- Carries the driving bevel gear in a robot's wrist.
- Datum: the point where the two gear axes cross; plus is away from the drive.
- Universal joint: 8 mm bore from -63 to -51 mm, 3 mm cross pin at -56.5.
- Bearings, 8 mm bore: one from -31 to -26, one from 15.5 to 22.5 (inner ring 12.5 mm across), with its housing's shoulder on the minus side.
- Gear: 8 mm bore, back of hub at -25, 3 mm cross pin at -20.5. Teeth act at about -10, on a mean radius of 9.9 mm. Its thrust, about 100 N, is toward minus.
- The second gear's shaft ends 12 mm short of the datum, from the side. A cover closes the housing at 25.
- Torque: 4 N m, half a turn to and fro, stalled at both ends.
- Greased housing. 2 needed a year.

Every bore on the line is 8 mm, so the shaft is one 8 mm diameter in 303 with a head at one end. It runs straight through the crossing point, with 8 mm to spare beside the second shaft, and so has a bearing on each side of the gear.

At 4 N m the teeth push with 405 N. The bearing nearer the drive takes about 246 N of it, which bends the shaft by 4.6 N m at the teeth: 91 MPa. The weakest section is the gear's 3 mm pin hole, 8 mm from that bearing: 2 N m of bending and 4 N m of torsion make about 150 MPa, against at least 205 for 303.

The gear's thrust would pull the shaft toward the drive. The head, 11 mm across and 2.4 mm thick, bears on the end bearing's inner ring and stops it, without touching the outer ring. It clears the cover by 0.1 mm.

The shaft is 86.9 mm long and ends 1 mm inside the joint's hub. Both journals are turned in one pass, so that they run true to each other; then the two 3 mm pin holes are drilled.

The model, in FreeCAD:

```python
"""Input shaft."""

import FreeCAD as App
import Part
from FreeCAD import Vector

BREAK = 0.5  # lead-in chamfer
GIMBAL_BEARING = (8, 22, 7, 12.5)  # bore, outside, width, inner ring
SHAFT, PIN = 8, 3
JOINT_SLOT = 11
JOINT_PIN = 17.5
GEAR_IN = 74
GEAR_PIN = 20.5
END_BEARING = GIMBAL_BEARING
END_FLOAT = 0.1
SHAFT_HEAD = 11
BOX_END = 25
END_LIP = 15.5


def cross_hole(z):
    return Part.makeCylinder(PIN / 2, 2 * SHAFT, Vector(-SHAFT, 0, z), Vector(1, 0, 0))


def wrist_shaft(start, end, pins, head):
    shaft = Part.makeCylinder(SHAFT / 2, end - start, Vector(0, 0, start))
    shaft = shaft.fuse(Part.makeCylinder(SHAFT_HEAD / 2, end - head, Vector(0, 0, head))).removeSplitter()
    rims = [
        e for e in shaft.Edges
        if isinstance(e.Curve, Part.Circle)
        and min(abs(e.CenterOfMass.z - start), abs(e.CenterOfMass.z - end)) < 1e-4
    ]
    shaft = shaft.makeChamfer(BREAK, rims)
    for z in pins:
        shaft = shaft.cut(cross_hole(z))
    return shaft


INPUT_SHAFT = JOINT_SLOT + 1 - GEAR_IN, BOX_END - END_FLOAT, (JOINT_PIN - GEAR_IN, -GEAR_PIN), END_LIP + END_BEARING[2]  # its head takes the gear's thrust to the end bearing

result = wrist_shaft(*INPUT_SHAFT)
Part.show(result)
```
